When the fuse link of a 27 kV drop-out cutout melts, a small lever must flip through 60 degrees, draw the link's tail down and release a toggle; this spring drives it, and 20,000 are needed a year. The lever is a channel 13.6 mm wide inside that turns on a 4 mm pin, with its floor 5.8 mm below the pin's axis and running 19 mm forward, and the spring must push that floor down while it bears backward on a fixed upright wall, 4.7 mm behind the axis and 7.5 to 11.5 mm above it. The taut tail holds the lever up for years, outdoors from -40 to +40 °C in rain and ice, with a steady pull that must stay under 44 N, and the spring must still push at the end of the flip.

The spring may wait wound for years before it works, so I bend it from stainless spring wire, 301, as a torsion spring round the pin. The wire is 1.4 mm and the coils 8 mm in mean diameter, which leaves 6.6 mm inside for the 4 mm pin. There are 6.2 coils, 11.4 mm long over the wire, in a channel of 13.6 mm. 

The rate is 190,000 x 1.4⁴ / (64 x 8 x 6.24) = 228 Nmm per radian, so the flip uses up 0.24 Nm. The spring must start with more than that, which means at least 32 x 240 / (π x 1.4³) = 890 MPa in the wire. The exact preload is to be set by test against the link's pull.

One leg stands 10.5 mm up against the wall. The other is 12.5 mm long and dips 5 degrees, which brings its tip down onto the floor. That is the spring wound in its place, as the model shows it. Bent to that shape it would not push at all: when free, this leg must dip more than 65 degrees, the 5 here and the 60 of the flip, and the preload test sets how much more.

The model, in CadQuery:

```python
"""Ejector spring, drawn wound in its place with the lever held up, not free.

The pin's axis is Z, forward is +X and up is +Y; z = 0 is where the coils meet the forward leg.
"""

import math

import cadquery as cq

FLIP_WIRE, FLIP_R, FLIP_PITCH, FLIP_BACK_LEG, FLIP_LEG, FLIP_DIP = 1.4, 4, 1.6, 10.5, 12.5, 5
FLIP_WOUND = 6 * 360 + 90 - FLIP_DIP


def polar(r, angle):
    return cq.Vector(r * math.cos(math.radians(angle)), r * math.sin(math.radians(angle)), 0)


def coil(r, pitch, start, wound):
    """Right-hand coils that begin at the angle start and end at z = 0."""
    count = round(wound / 90)
    rise = pitch * wound / 360 / count
    turn = cq.Wire.makeHelix(pitch, rise, r).Edges()[0]
    return [
        turn.moved(cq.Location((0, 0, rise * (i - count)), (0, 0, 1), start + wound * i / count))
        for i in range(count)
    ]


def ejector_spring_path():
    coils = coil(FLIP_R, FLIP_PITCH, 180, FLIP_WOUND)
    start, end = coils[0].startPoint(), coils[-1].endPoint()
    back_leg = cq.Edge.makeLine(start + cq.Vector(0, FLIP_BACK_LEG, 0), start)
    leg = cq.Edge.makeLine(end, end + polar(FLIP_LEG, -FLIP_DIP))
    return cq.Wire.assembleEdges([back_leg, *coils, leg])


path = ejector_spring_path()
d = FLIP_WIRE

result = (
    cq.Workplane("XZ", origin=(-FLIP_R, FLIP_BACK_LEG, -FLIP_PITCH * FLIP_WOUND / 360))
    .circle(d / 2)
    .sweep(path, transition="transformed")
)
```
